Design the lid over a small quadcopter's control board and motors. Floor is z = 0, the centre axis is x = y = 0.

- It lies at z = 22 on a ring of 14.5 mm radius and on four diagonal wire troughs, 6.1 mm wide, which it closes.
- Motor cans, 6 mm, stand at (±20.75, ±20.75) with tops at z = 25.6 and a 2.2 mm nose. Each pulls up with 0.11 N. Centres may be 0.1 mm out. Propeller hubs start at z = 27.
- Screws, 1.4 x 6 mm, rise on the diagonals at radius 19.4 from heads at z = 17.1 and leave the troughs' seats at z = 19.7; tips reach 23.1, the last 1.1 mm pointed.
- The board's top, z = 18.9, needs holding down at (±5.6, 11.4) and (±2.4, -12.5).
- A hollow post, 5.89 ±0.04 mm, presses in 2.4 mm deep from z = 27.4; a 6 mm bead at its end springs through and reaches z = 24. The post brings 94 N mm of tilt. Its lead coils below, within a radius of 6.2 mm.
- Mark the motors at 135 and 315 degrees.

Yearly need: 200,000. The craft must survive 1 m falls.

One PP moulding does all these jobs, with a flat underside at z = 22 as the parting line, so no slides are needed.

A low vault covers the board. Four arms, 0.8 mm thick, close the troughs and end in caps over the motors. The caps are 6.2 mm inside, so they go on with the centres slightly out; they only hold the cans down. Their tops are 0.7 mm thick and stay 0.7 mm below the propellers.

Screw bosses reach down to the seats at z = 19.7, so the screws enter by 3.4 mm. Less the 0.3 mm lead-in and the 1.1 mm point, 2 mm of full thread holds. Four 1.2 mm pegs press on the board. The collar for the post is 5.8 mm, up to 0.08 mm under, so the press is always 0.05 to 0.21 mm tight. It is open below, so that the bead can spring out behind it. At 2.4 mm deep it is the weak point under the tilting load and needs a test.

A ring of 7.1 mm mean radius keeps the coiled lead in place, and a small dot on each of two arms marks the motors.

The model, in FreeCAD:

```python
"""Inner cover."""

import math

import FreeCAD as App
import Part
from FreeCAD import Vector

ROTOR_PITCH = 41.5
ROTOR_R = ROTOR_PITCH / math.sqrt(2)
WALL = 0.8  # PP mouldings
BOX_WALL = 1
LEAD_IN = 0.3
SIDES = (0, 90, 180, 270)
CORNERS = (45, 135, 225, 315)
DECK_Z = 18.1
COVER_Z = 22
ARM_W = 6.2
ISLAND = (6.4, 2.6, 19.7)  # seat of a screw boss in the trough: length, width, top
MOTOR_D = 6
MOTOR_Z = 25.6
NOSE_D = 2.2
PIP = (0.9, 0.25)  # marks the arms of the anticlockwise motors: diameter, height
PIP_ARM_R = 23.3
ROTORS = {"rear right": (45, 17, -1), "rear left": (135, 148, 1), "front left": (225, 84, -1), "front right": (315, 3, 1)}  # corner, blade angle, hand
BODY_R = 14.6
CROWN_Z = 27.4
CROWN_R = 8
CREASE_R = 11.6
CREASE_W = 0.5
CAP_D = 7.7
CAP_T = 0.7
CAP_PLAY = 0.2  # on a can's diameter: the cap doesn't centre its motor
POST_SPIGOT_D = 5.8
POST_SPIGOT_L = 2.4
CLAMP_D = 1.2  # pegs that hold the board down
FENCE = (7.1, 21)  # ring that keeps the post's lead coiled: radius, lower edge
LEDGES = ((-5.6, 11.4), (5.6, 11.4), (-2.4, -12.5), (2.4, -12.5))
SCREW_D = 1.4
SCREW_L = 6
PILOT_D = 1.1
BOSS_D = 3
ARM_SCREW_R = 19.4
SCREW_Z = DECK_Z - BOX_WALL
POST_FOOT_D = 6.6
BOARD_T = 0.8
BOARD_TOP = DECK_Z + BOARD_T
ORIGIN = Vector(0, 0, 0)
AXIS = Vector(0, 0, 1)


def turned(angle, x, y=0, z=0):
    """A point or direction turned about the upright axis."""
    c, s = math.cos(math.radians(angle)), math.sin(math.radians(angle))
    return Vector(x * c - y * s, x * s + y * c, z)


def polyline(*points):
    """Straight edges through (x, z) points on the XZ plane."""
    return Part.makePolygon([Vector(x, 0, z) for x, z in points]).Edges


def arc(start, middle, end):
    """An arc through three (x, z) points on the XZ plane."""
    return Part.Arc(*[Vector(x, 0, z) for x, z in (start, middle, end)]).toShape()


def dome_arc(start, end, radius):
    """An arc that runs inwards from start to end and bulges upwards."""
    dx, dz = end[0] - start[0], end[1] - start[1]
    chord = math.hypot(dx, dz)
    sagitta = radius - math.sqrt(radius**2 - chord**2 / 4)
    middle = ((start[0] + end[0]) / 2 + dz / chord * sagitta, (start[1] + end[1]) / 2 - dx / chord * sagitta)
    return arc(start, middle, end)


def revolved(edges):
    """The solid that a closed profile sweeps about the upright axis."""
    return Part.Face(Part.Wire(edges)).revolve(ORIGIN, AXIS, 360)


def cover_room():
    """The hollow under the central cover."""
    collar = POST_SPIGOT_D / 2 + WALL
    edges = [arc((BODY_R - 0.95, COVER_Z + 0.6), (CROWN_R, CROWN_Z - 2.15), (collar, CROWN_Z - 1.05))]
    edges += polyline((collar, CROWN_Z - 1.05), (collar - 0.03, CROWN_Z - POST_SPIGOT_L), (0, CROWN_Z - POST_SPIGOT_L), (0, COVER_Z), (BODY_R - 0.9, COVER_Z),
                      (BODY_R - 0.95, COVER_Z + 0.6))
    return revolved(edges)


def pip():
    """A low round dot that stands on z = 0, with its root sunk."""
    diameter, height = PIP
    return Part.makeCone(diameter / 2 + height, diameter / 2 - height, 2 * height, Vector(0, 0, -height))


cap_h = MOTOR_Z + CAP_T - COVER_Z
cap = Part.makeCone(CAP_D / 2, CAP_D / 2 - 0.05, cap_h)
cap = cap.makeFillet(0.8, [e for e in cap.Edges if e.CenterOfMass.z > cap_h - 0.01])

edges = polyline((0, CROWN_Z), (0, COVER_Z), (BODY_R, COVER_Z), (BODY_R - 0.1, COVER_Z + 1.3), (CREASE_R + 0.3, COVER_Z + 2.6),
                 (CREASE_R - 0.1, COVER_Z + 2.55), (CREASE_R - 0.2, COVER_Z + 3.05))
edges.append(dome_arc((CREASE_R - 0.2, COVER_Z + 3.05), (CROWN_R + 0.1, CROWN_Z - 1.15), 20))
edges += polyline((CROWN_R + 0.1, CROWN_Z - 1.15), (CROWN_R, CROWN_Z - 0.8))
edges.append(dome_arc((CROWN_R, CROWN_Z - 0.8), (POST_FOOT_D / 2 + 0.3, CROWN_Z), 25))
edges += polyline((POST_FOOT_D / 2 + 0.3, CROWN_Z), (0, CROWN_Z))
cover = revolved(edges)
cover = cover.makeFillet(0.8, [e for e in cover.Edges if abs(e.CenterOfMass.z - COVER_Z - 1.3) < 0.01])

parts = []
for angle in SIDES:  # four raised creases across the middle band
    profile = polyline((CROWN_R - 0.2, CROWN_Z - 1.5), (CREASE_R - 0.3, COVER_Z + 2.6), (CREASE_R - 0.3, COVER_Z + 3.35), (CROWN_R - 0.2, CROWN_Z - 0.8),
                       (CROWN_R - 0.2, CROWN_Z - 1.5))
    crease = Part.Face(Part.Wire(profile)).extrude(Vector(0, CREASE_W, 0))
    parts.append(crease.translated(Vector(0, -CREASE_W / 2, 0)).rotated(ORIGIN, AXIS, angle))
for angle in CORNERS:  # arms that close the wire channels
    arm = Part.makeBox(ROTOR_R - BODY_R + 1.5, ARM_W - 0.1, WALL, Vector(BODY_R - 1.5, -(ARM_W - 0.1) / 2, COVER_Z))
    parts.append(arm.rotated(ORIGIN, AXIS, angle))
cover = cover.multiFuse(parts).removeSplitter()
cover = cover.cut(cover_room())

radius, low = FENCE
fence = revolved(polyline((radius - 0.35, low), (radius + 0.35, low), (radius + 0.4, CROWN_Z - 1.5), (radius - 0.4, CROWN_Z - 1.5), (radius - 0.35, low)))
cover = cover.fuse(fence)
for angle, _, hand in ROTORS.values():
    if hand > 0:
        cover = cover.fuse(pip().translated(turned(angle, PIP_ARM_R, 0, COVER_Z + WALL)))

bore = (MOTOR_D + CAP_PLAY) / 2
for angle in CORNERS:  # caps that hold the motors down
    seat = turned(angle, ROTOR_R, 0, COVER_Z)
    cover = cover.fuse(cap.translated(seat))
    cover = cover.cut(Part.makeCone(bore + 0.05, bore, MOTOR_Z - COVER_Z, seat))
    cover = cover.cut(Part.makeCone(bore + 0.2, bore, 0.5, seat))
    cover = cover.cut(Part.makeCylinder(NOSE_D / 2 + 0.15, cap_h, seat))

foot, floor = ISLAND[2], SCREW_Z + SCREW_L + 0.6
for angle in CORNERS:  # screw bosses
    base = turned(angle, ARM_SCREW_R, 0, foot)
    cover = cover.fuse(Part.makeCone(BOSS_D / 2 - 0.05, BOSS_D / 2, COVER_Z - foot, base))
    cover = cover.fuse(Part.makeCone(BOSS_D / 2, BOSS_D / 2 - 0.35, floor - COVER_Z - 0.1, turned(angle, ARM_SCREW_R, 0, COVER_Z + WALL)))
    cover = cover.cut(Part.makeCylinder(PILOT_D / 2, floor - foot, base))
    cover = cover.cut(Part.makeCone(SCREW_D / 2, PILOT_D / 2, LEAD_IN, base))

for x, y in LEDGES:
    cover = cover.fuse(Part.makeCone(CLAMP_D / 2, CLAMP_D / 2 + 0.1, COVER_Z + 1.7 - BOARD_TOP, Vector(x, y, BOARD_TOP)))
# socket for the post
cover = cover.cut(Part.makeCylinder(POST_SPIGOT_D / 2, POST_SPIGOT_L, Vector(0, 0, CROWN_Z - POST_SPIGOT_L)))

result = cover.removeSplitter()
Part.show(result)
```
